- One of three legs that hang a hot aluminium shell, at about 140 °C, inside a plastic case. Each carries 20 N of flask, besides about 3 N as its share of the shell and what is in it.
- Heights from the bench, radii from the shell's axis.
- Shell: a 45° cone, widening upward. Rivets, 3.2 mm, at radius 85.8, height 81, and radius 78, height 73.
- Case side: two steel ledges with undersides at height 45.5 and M3 studs pointing down, 32 mm apart, at radius 149.
- The case's inner wall is at radius 163, but a rod groove bulges in to 158 over the middle 18 mm.
- A base tray's rim, at height 44, needs a stop just above it.
- One leg takes an M4 earth stud, and all three hold a cable tie. Make them alike.
- 4,500 a year.

Heat decides the metal. Stainless conducts about 16 W/(m·K); with 41 mm² of mean section over 63 mm, 100 K drives only 1.0 W into the case's side. Aluminium would pass more than ten times that.

I laser cut 1.2 mm sheet and bend it twice. The leg rises at 45°, square to the cone, and a seat 30 mm long folds down against it. The foot is 44 mm wide to reach both studs, and its underside at height 44.3 stops the tray. A fork 22 mm wide straddles the groove. Slots let the foot shift before its nuts are tightened.

The leg narrows to 24 mm at the shell, its weakest section. With both ends held from turning, 23 N over 55 mm gives 632 N·mm. In a 16 mm neck that would be 165 MPa, and stainless 304 at 140 °C yields at about 150 MPa. At 24 mm it is 632 N·mm / 5.76 mm³ = 110 MPa. A loose foot would double that stress, past yield, so this needs a load test.

One hole takes the earth stud; two slots hold the tie.

The model, in CadQuery:

```python
"""Support. Stainless, to keep the cover's heat from the plastic. Its foot is bolted under two ledges, and is the stop for the base's rim."""

from math import cos, radians, sin, sqrt, tan
import cadquery as cq

RIM_Z = 44
RIVET_HOLE = 3.3
STUD_R = 149
STUD_X = 16
BOWL_Z = 186
COVER_R = 134
COVER_T = 0.8
COVER_CONE = 45
LEG_T, LEG_W, LEG_NECK, LEG_TIP_R, LEG_KNEE_R, LEG_STRAIGHT = 1.2, 44, 24, 161.5, 139, 6  # a neck of 16 would yield at the shell's 140 C
LEG_FORK, FORK_DEPTH, FORK_R, LEG_SLOT = 22, 8, 3, (6, 3.6)
LEG_Z, LEG_SEAT, LEG_RIVETS = RIM_Z + 0.3, 30, ((0, -12), (0, -23))
EARTH_Y, TIE_Y, TIE_BRIDGE, TIE_SLOT = 14, 30, 6, (6, 2)  # up the support from its knee


def slope(angle):
    return tan(radians(angle))


def facing(r, z, lean):
    """A place on a wall that leans in by lean: x across, y up the wall, z out of it."""
    return cq.Plane((0, -r, z), (1, 0, 0), (0, -cos(radians(lean)), sin(radians(lean))))


COVER_Z = BOWL_Z - COVER_R
COVER_FLAT = COVER_R * slope(COVER_CONE / 2)
CONE = facing(COVER_FLAT, COVER_Z, COVER_CONE - 90)
LEG_KNEE = facing(LEG_KNEE_R, LEG_Z + LEG_T / 2, COVER_CONE)
LEG_HEAD = cq.Plane(
    CONE.toWorldCoords((0, CONE.toLocalCoords(LEG_KNEE.origin).y, COVER_T)), (1, 0, 0), CONE.zDir
)
STUD_SPOTS = [(side * STUD_X, -STUD_R) for side in (-1, 1)]


def mirrored(half):
    """A closed outline from its right half."""
    return half + [(-x, y) for x, y in reversed(half) if x]


def leg_line():
    """Middle line of a support in (y, z): tip of its foot, knee, head and the end of its seat on the cover."""
    head = LEG_HEAD.toWorldCoords((0, 0, LEG_T / 2))
    seat = LEG_HEAD.toWorldCoords((0, -LEG_SEAT, LEG_T / 2))
    knee = LEG_KNEE.origin
    return [(-LEG_TIP_R, knee.z), (knee.y, knee.z), (head.y, head.z), (seat.y, seat.z)]


def leg_strip():
    """The bent strip, with an inside radius of its own thickness."""
    line = leg_line()
    # from the middle line to the upper face, in half thicknesses
    steps = [(0, 1), (-slope(22.5), 1), (0, sqrt(2)), (sqrt(0.5), sqrt(0.5))]
    upper = [(y + dy * LEG_T / 2, z + dz * LEG_T / 2) for (y, z), (dy, dz) in zip(line, steps)]
    lower = [(y - dy * LEG_T / 2, z - dz * LEG_T / 2) for (y, z), (dy, dz) in zip(line, steps)]
    bent = (
        cq.Workplane("YZ", origin=(-LEG_W / 2, 0, 0))
        .polyline(upper + lower[::-1])
        .close()
        .extrude(LEG_W)
    )
    bends = [(upper[1], LEG_T), (lower[1], 2 * LEG_T), (upper[2], 2 * LEG_T), (lower[2], LEG_T)]
    for (y, z), radius in bends:
        bent = bent.edges(cq.selectors.NearestToPointSelector((0, y, z))).fillet(radius)
    return bent


def leg_outline(start, end):
    """A support laid flat along y from its knee, with the hole for an earth stud and the bridge for a cable tie."""
    _, knee, head, _ = leg_line()
    length = sqrt((head[0] - knee[0]) ** 2 + (head[1] - knee[1]) ** 2)
    return (
        cq.Workplane(LEG_KNEE)
        .workplane(offset=-LEG_W)
        .polyline(mirrored([(LEG_W / 2, start), (LEG_W / 2, LEG_STRAIGHT), (LEG_NECK / 2, length - LEG_STRAIGHT), (LEG_NECK / 2, end)]))
        .close()
        .pushPoints([(0, EARTH_Y)])
        .circle(2)
        .pushPoints([(0, TIE_Y - TIE_BRIDGE / 2), (0, TIE_Y + TIE_BRIDGE / 2)])
        .slot2D(*TIE_SLOT)
        .extrude(2 * LEG_W)
    )


# straddles the rod groove
fork = (
    cq.Workplane("XY", origin=(0, -LEG_TIP_R, LEG_Z))
    .rect(LEG_FORK, 2 * FORK_DEPTH)
    .extrude(LEG_T)
    .edges("|Z")
    .fillet(FORK_R)
)
stud_slots = (
    cq.Workplane("XY", origin=(0, 0, LEG_Z))
    .pushPoints(STUD_SPOTS)
    .slot2D(*LEG_SLOT, 90)
    .extrude(LEG_T)
)
rivet_holes = (
    cq.Workplane(LEG_HEAD)
    .workplane(offset=-LEG_T)
    .pushPoints(LEG_RIVETS)
    .circle(RIVET_HOLE / 2)
    .extrude(3 * LEG_T)
)

support = (
    leg_strip()
    .intersect(leg_outline(-LEG_W, COVER_R))
    .cut(fork)
    .cut(stud_slots)
    .cut(rivet_holes)
)

result = support
```
